One upright shaft joins the wavelength dial of a spectrophotometer to the cams that it reads. Any slack between them is a reading error, and 2 nm is allowed in all.

From the lower bush's underside, upward:

- Bushes of 8 mm bore at 0 to 8 mm and 50 to 58 mm.
- Wavelength cam, bore 6.00 mm, from -4.1 to -0.1 mm. It must run true: 0.01 mm at its flank is worth up to 0.5 nm.
- Filter cam, bore 6.1 mm, below it down to -10 mm. The wavelength cam turns it. It must be kept from dropping off, but not clamped, as it is plastic.
- Plastic drive wheel, 58.1 to 70.1 mm, with a 5.4 mm square hole. It is fitted from above, once the shaft is in its bushes, and carries the shaft's weight on the upper bush.
- Dial hub, bore 5.00 mm, from 70.2 mm. It is turned on the shaft to calibrate the dial, then locked by a set screw.

The shaft turns 300°, and each cam bears sideways with about 3 N. We make 2,000 instruments a year.

Four parts go on this shaft, two from each end, so it steps down both ways from a 7.96 mm journal. It is turned from stainless 303, which needs no plating over its fits.

The lower spigot is 6.02 mm, a 0.02 mm press in the wavelength cam. Journal and spigot are ground in one holding, because any run-out between them would appear in the reading. The filter cam slides on the same spigot. A washer on the tapped M3 end seats on steel and retains the plastic without squeezing it. The two cams together are 9.9 mm, and on a spigot of just that length a cam only 0.05 mm over size would be clamped. The spigot is therefore 10.1 mm long, which leaves the filter cam 0.2 mm of play along it and covers 0.05 mm of error on each of the three lengths.

Above the journal is a milled 5.5 mm square. The wheel's 5.4 mm hole is pressed over it down to the shoulder, which leaves no play in the drive. The journal is 58.2 mm long, for 0.2 mm of end float over the bushes.

The top 12 mm is a round 4.98 mm neck. A square there would fix the dial in four positions; on a round neck it can be set to any angle.

The model, in build123d:

```python
"""Dial shaft. The wheel drives it by a square; the dial's hub is set on the round neck above.

Z is upward from the journal's lower end, which is 0.1 mm below the lower bush's underside.
"""

from build123d import *

LOW, HIGH = (Align.CENTER, Align.CENTER, Align.MIN), (Align.CENTER, Align.CENTER, Align.MAX)
DOWN = (0, 0, -1)


def facing(point, way):
    return Location(Plane(point, z_dir=way))


BOX_TOP = 110
TOWER_Z = 56
JOURNAL, SQUARE, FLANGE_T, FLOAT = 7.96, 5.5, 2, 0.1
SPIGOT = 6.02
NECK = 4.98
WHEEL_Z = BOX_TOP + FLANGE_T + FLOAT
CAM_Z = TOWER_Z - FLANGE_T - FLOAT - 4
CAM_T = 4
STEP_CAM_Z = 44
CAM_PLAY = 0.2  # the filter cam's, along the spigot, so that the washer seats on steel
WHEEL_H = 12
HUB_Z = WHEEL_Z + WHEEL_H + FLOAT
DIAL_SHAFT, NECK_L = (WHEEL_Z - CAM_Z - CAM_T, CAM_Z + CAM_T - STEP_CAM_Z + CAM_PLAY), 12


def bore(place, d, depth):
    """A hole below a place, with its drill's point."""
    with BuildPart() as hole:
        with BuildSketch(Plane.XZ):
            Polygon((0, 0), (0, -depth - 0.3 * d), (d / 2, -depth), (d / 2, 0), align=None)
        revolve(axis=Axis.Z)
    return place * hole.part


def shaft(length, below):
    """A journal over a tapped spigot, on which the wavelength cam is pressed."""
    with BuildPart() as part:
        Cylinder(JOURNAL / 2, length, align=LOW)
        Cylinder(SPIGOT / 2, below, align=HIGH)
        chamfer(part.edges().group_by(Axis.Z)[0], 0.3)
        add(bore(facing((0, 0, -below), DOWN), 3, 8), mode=Mode.SUBTRACT)
    return part.part


with BuildPart() as part:
    add(shaft(*DIAL_SHAFT))
    with Locations((0, 0, DIAL_SHAFT[0])):
        Box(SQUARE, SQUARE, HUB_Z - WHEEL_Z, align=LOW)
        Cylinder(NECK / 2, HUB_Z - WHEEL_Z + NECK_L, align=LOW)
    chamfer(part.edges().group_by(Axis.Z)[-1], 0.3)

result = part.part
```
